Above the rear hatch of a forklift's cabinet a strip of the wall stays fixed. Please design that strip.

Heights are from the floor. The rear wall is an arc of 2,000 mm outside radius. The side skins end 11.5° either side of the centre line, and your part continues them without a step. Behind it are two curved steel bars, 25 mm high, with outer faces at 1,997 mm radius: one from 2,248 to 2,273 mm, the other from 2,367 to 2,392 mm, level with the top of the wall. The hatch shares the lower bar and closes against it.

A camera housing hangs outside, down to about 2,270 mm, and the hatch must swing below it. Rain runs down the wall. It carries no load. 150 a year.

The camera housing decides where the hatch must end, and this strip fills what remains. Its lower edge is at 2,260.5 mm, the middle of the lower bar. The strip is welded to the upper half, and the hatch keeps the lower half to close on, about 10 mm below the housing. The upper edge is level with the wall's top at 2,392 mm.

It is 3 mm DC01 sheet, which fills the step between the bars and the wall's surface. One radius of 2,000 mm runs over the whole width, so it is laser-cut flat and rolled, with no press tool.

Each end stops 0.2 mm short of the side skin. That is too little to drop an 802 mm strip between skins that are already welded, so the strip goes on first and the skins are brought up to it. That gap still has to be sealed against rain. The outer edges have a 0.5 mm chamfer so that paint holds on them. It is painted with the tower.

The model, in OpenSCAD:

```openscad
// Hatch header.

$fn = 1440;

SKIN_T = 3;
EDGE_BREAK = 0.5;  // the chamfer on cut edges that a hand can meet
REAR_X = 1572;
REAR_R = 2000;
BELT_Z = [1213, 1238];
BOW_T = 25;
HEADER_Z = [2312, 2392];
HATCH_ANGLE = 11.5;
HATCH_BOWS = [BELT_Z[1], 2248];
HATCH_TOP = HATCH_BOWS[1] + BOW_T / 2;  // the hatch ends below this, and swings clear of the camera housing

REAR_CENTRE = [REAR_X - REAR_R, 0];
HEADER_ANGLE = HATCH_ANGLE - 0.2 / REAR_R * 180 / PI;  // half the header's arc
eps = 0.1;

// The section of the bent sheet, with its outer edges broken.
module section() {
    polygon([
        [REAR_R - SKIN_T, HATCH_TOP],
        [REAR_R - EDGE_BREAK, HATCH_TOP],
        [REAR_R, HATCH_TOP + EDGE_BREAK],
        [REAR_R, HEADER_Z[1] - EDGE_BREAK],
        [REAR_R - EDGE_BREAK, HEADER_Z[1]],
        [REAR_R - SKIN_T, HEADER_Z[1]]
    ]);
}

// Breaks the upright outer edge at the far end of the arc.
module end_break() {
    rotate([0, 0, HEADER_ANGLE])
        translate([REAR_R, 0, HATCH_TOP - eps])
            linear_extrude(HEADER_Z[1] - HATCH_TOP + 2 * eps)
                polygon([
                    [-EDGE_BREAK - eps, eps],
                    [eps, -EDGE_BREAK - eps],
                    [eps, eps]
                ]);
}

translate(REAR_CENTRE)
    difference() {
        rotate([0, 0, -HEADER_ANGLE])
            rotate_extrude(angle = 2 * HEADER_ANGLE)
                section();
        end_break();
        mirror([0, 1, 0]) end_break();
    }
```
